Hydraulic rods push and pull a track frame through upright 25 mm pins, and each pin is held by a pair of these, one above and one below the rod's eye. With the pin's axis as datum, the frame's steel wall is 40 mm away. It is flat up to 28 mm above the eye's middle, and from there bends away from the pin on a 22 mm radius. The eye is 50 mm across and 40 mm high, with 3 mm of play above and below it. A cylinder pushes towards the wall with 49 kN and pulls away with 31 kN, shared by the pair. The pin has only 0.06 mm of play, so both holes must line up. Four pins a machine and 50 machines a year make 400 pieces, working in mud.

Each piece takes half the load: 24.5 kN pushing and 15.7 kN pulling. In 15 mm S355 plate the pin bears with 24,500/(25 x 15) = 65 MPa, so the hole needs no bush for strength.

The nose has a 28 mm radius round the pin, which leaves 15.5 mm of steel in front of the hole. Pulling shears two such walls at 34 MPa. From the nose the sides spread to an 80 mm foot, so the weld to the wall is long and the load enters gently. The last 20 mm before the wall runs straight. The upper piece reaches 10 mm past the flat of the wall, so its straight foot leaves a gap there that opens to 2.4 mm at the top edge. A fillet laid straight over it would lose those 2.4 mm from its leg, so a first weld run closes the gap and the top fillet is laid over that at its full size. The lower piece lies wholly on the flat, so a straight foot lets one shape serve for both.

The outline is laser-cut, but the hole is left out. Welding moves the two plates by more than the pin's play, so each pair is drilled and reamed in line afterwards.

The model, in CadQuery:

```python
"""Rod lug. About the pin; its foot lies toward +X."""

import math

import cadquery as cq

HALF_GAUGE = 920
PIN_Y = 755
PIN_D = 25
LUG_THICK, LUG_WIDTH, LUG_R, LUG_STRAIGHT = 15, 80, 28, 20
BEAM_WIDTH = 250
WALL_W = BEAM_WIDTH / 2

foot = HALF_GAUGE - WALL_W - PIN_Y  # straight; a first weld run closes the upper lug's gap at the wall's bend
nose_x = LUG_R * math.cos(math.radians(120))
nose_y = LUG_R * math.sin(math.radians(120))

lug = (
    cq.Workplane("XY")
    .moveTo(nose_x, nose_y)
    .threePointArc((-LUG_R, 0), (nose_x, -nose_y))
    .lineTo(foot - LUG_STRAIGHT, -LUG_WIDTH / 2)
    .lineTo(foot, -LUG_WIDTH / 2)
    .lineTo(foot, LUG_WIDTH / 2)
    .lineTo(foot - LUG_STRAIGHT, LUG_WIDTH / 2)
    .close()
    .moveTo(0, 0)
    .circle(PIN_D / 2)
    .extrude(LUG_THICK)
)

result = lug
```
